Handle of a hand-cranked drill: one hand steadies it while palm or chest pushes on its rear end. Distances run rearward from its front face.

- The frame's 21.5 mm shoulder bears on the front face. Its 12 mm tang, straight-knurled and 55 mm long, enters the handle, which mustn't turn on it but must come off with a mallet.
- A steel ferrule surrounds the first 28 mm: 20.5 mm bore, 27 mm outside at its rear.
- The crank's outer end sweeps over the top, 34 mm from the handle's axis, back to 44 mm; keep 15 mm clear of it. The knob above it sweeps back to 51 mm.
- Push: 200 N, also at the edge of the rear face, which is at least 75 mm across.
- Room: 220 mm long.
- Dry workshop, bare hands; 400 a year.

Hands hold and push this part, so it is wood: cherry, turned in one piece along the grain, which also takes the push lengthwise, and varnished.

The front 28 mm is a 20.7 mm tenon, 0.2 mm tight in the ferrule. The 11.9 mm hole is 0.1 mm tight on the knurl and 58 mm deep, so the tang can't bottom and the push lands on the shoulder. No pin is needed, and a mallet frees it.

Under the crank the radius stays near 14 mm, which leaves about 20 mm for fingers. Behind that the grip swells to 44 mm, with its fullest point 88 mm back, clear of the knob's sweep.

The pad is 88 mm across, with a slightly crowned back. A push of 200 N at its edge bends the thinnest neck, 25 mm across, at 8,800 / 1,550 = 6 MPa, far below what cherry takes. Overall length is 170 mm.

CAD program (CadQuery, mm):

```python
"""Handle."""

import math

import cadquery as cq

TENON_FIT, TANG_FIT = 0.2, 0.1  # in wood that is turned kiln-dry, and so swells tighter in use
EDGE = 0.5  # the tenon's front end tapers in by this much per side, to enter the ferrule
TANG_D = 12
TANG_LENGTH = 55
FERRULE_LENGTH = 28
FERRULE_BACK_D = 27
TENON_D = 20.5  # less than the bolster, so the ferrule lies between it and the handle's shoulder
TANG_HOLE_DEPTH, TANG_SINK_D = TANG_LENGTH + 3, 12.6
HANDLE_LENGTH = 170
GRIP = [(FERRULE_BACK_D / 2, FERRULE_LENGTH), (15.3, 59, 120), (24.3, 91, 36), (17.5, 105, 20), (8.5, 117.5, 5)]
BEAD = [(22, 119, 0.5), (22.8, 122.5, 8), (21.4, 126, 1), (13, 127.5, 4), (13, 137.5, 6)]
PAD = [(22.8, 139.5, 0.5), (23, 141.5), (27.5, 143, 4), (28, 151.5, 4), (39.5, 154.5, 0.5), (39.7, 156.5), (44, 157.5, 3.5), (44, 168, 6)]
CROWN = (15, HANDLE_LENGTH)  # the pad's back is slightly crowned


def outline(corners, plane="XZ"):
    """A closed outline through corners (u, v) or (u, v, rounding), the first one sharp."""
    sketch = cq.Workplane(plane).moveTo(*corners[0][:2])
    for before, corner, after in zip(corners, corners[1:], corners[2:] + corners[:1]):
        if len(corner) == 2:
            sketch = sketch.lineTo(*corner)
            continue
        point = cq.Vector(*corner[:2])
        back = (cq.Vector(*before[:2]) - point).normalized()
        ahead = (cq.Vector(*after[:2]) - point).normalized()
        setback = corner[2] / math.tan(back.getAngle(ahead) / 2)
        start, end = point + back * setback, point + ahead * setback
        sketch = sketch.lineTo(start.x, start.y).tangentArcPoint((end.x, end.y), relative=False)
    return sketch.close()


tenon = (TENON_D + TENON_FIT) / 2
handle = (
    outline([(0, 0), (tenon - EDGE, 0), (tenon, 1.5), (tenon, FERRULE_LENGTH), *GRIP, *BEAD, *PAD, CROWN, (0, HANDLE_LENGTH)])
    .revolve(360, (0, 0, 0), (0, 1, 0))
    .faces("<Z")
    .workplane(origin=(0, 0, 0))
    .cskHole(TANG_D - TANG_FIT, TANG_SINK_D, 90, TANG_HOLE_DEPTH)
)

result = handle
```
